An overload clutch sits between a hoist's motor and its gears. Two plates pinch a friction ring, and the clutch must slip at 3 N m. Design the plate; one goes on each shaft end.

- Shaft ends: hexagon, 8 across flats, corners turned to 9; 8 long on the gear shaft, 13 on the motor shaft.
- Friction ring: 49 outside, 30 inside, 3 thick, glued to one plate and rubbing on the other.
- A coil spring, 22 outside, presses with 430 N on the motor side's plate, which must follow as the ring wears.
- The clutch turns at 2,825 rpm in a bore of 56.
- 50 a year.

The friction ring sets the diameter. At 50, less a 0.5 chamfer all round, the flat face is exactly as wide as the ring's 49, and 3 stays free to the bore. With 430 N at a mean radius of 19.75 and a friction of 0.35, one rubbing face slips at 3.0 N m.

A broached hexagon of 8.1 fits both shaft ends, so one plate serves both sides. The 0.1 of play lets it slide as the ring wears.

The thickness is 8, flush with the end of the gear shaft's 8 mm hexagon. At 7, the shaft's end would stand 1 mm into the ring, and once the ring had worn from 3 to 1, it would enter the hexagon of the motor side's plate and lock the clutch, which would then no longer slip at an overload. The spring and its nut sit 2 further back than with plates of 7, still on the motor shaft's thread, and that shaft's end stays 2 clear of the gear side's plate. The flats press near their corners, so each takes 3 N m / 6 / 1.4 mm = 360 N, a light load for C45. Turned and broached, it is left bare, since paint would spoil the friction face.

The model, in FreeCAD:

```python
"""Clutch disc."""

import math
import FreeCAD as App
import Part
from FreeCAD import Vector

TIGHT = 0.01
PRESS = 0.04
HEX_PLAY = 0.1
CLUTCH_D = 50
CLUTCH_T = 8  # flush with the gear shaft's end, which must not reach the other plate as the ring wears
FLOAT = 1.5  # shifts later steps of the motor shaft; the plate uses only the first, its hexagon
ROTOR_SHAFT = [(9, 13, 8), (12, 33.5 + FLOAT), (9.5, 3.5), (15 + TIGHT, 11), (19.6, 25 - FLOAT), (20 + PRESS, 80), (19.6, 25),
    (15 + TIGHT, 11), (14.8, 11), (14.8, 18.3, 13), (12, 1.35), (12.9, 2.65)]


def hexagon(flats, z0, z1):
    radius = flats / 2 / math.cos(math.pi / 6)
    points = [Vector(radius * math.cos(k * math.pi / 3), radius * math.sin(k * math.pi / 3), z0) for k in range(6)]
    section = Part.Face(Part.makePolygon(points + points[:1]))
    return section.extrude(Vector(0, 0, z1 - z0))


def turned(diameter, length, edge=0.5):
    """A round along z, chamfered at both ends."""
    body = Part.makeCylinder(diameter / 2, length)
    rims = [e for e in body.Edges if isinstance(e.Curve, Part.Circle)]
    return body.makeChamfer(edge, rims)


p = turned(CLUTCH_D, CLUTCH_T)
p = p.cut(hexagon(ROTOR_SHAFT[0][2] + HEX_PLAY, 0, CLUTCH_T))

result = p
Part.show(result)
```
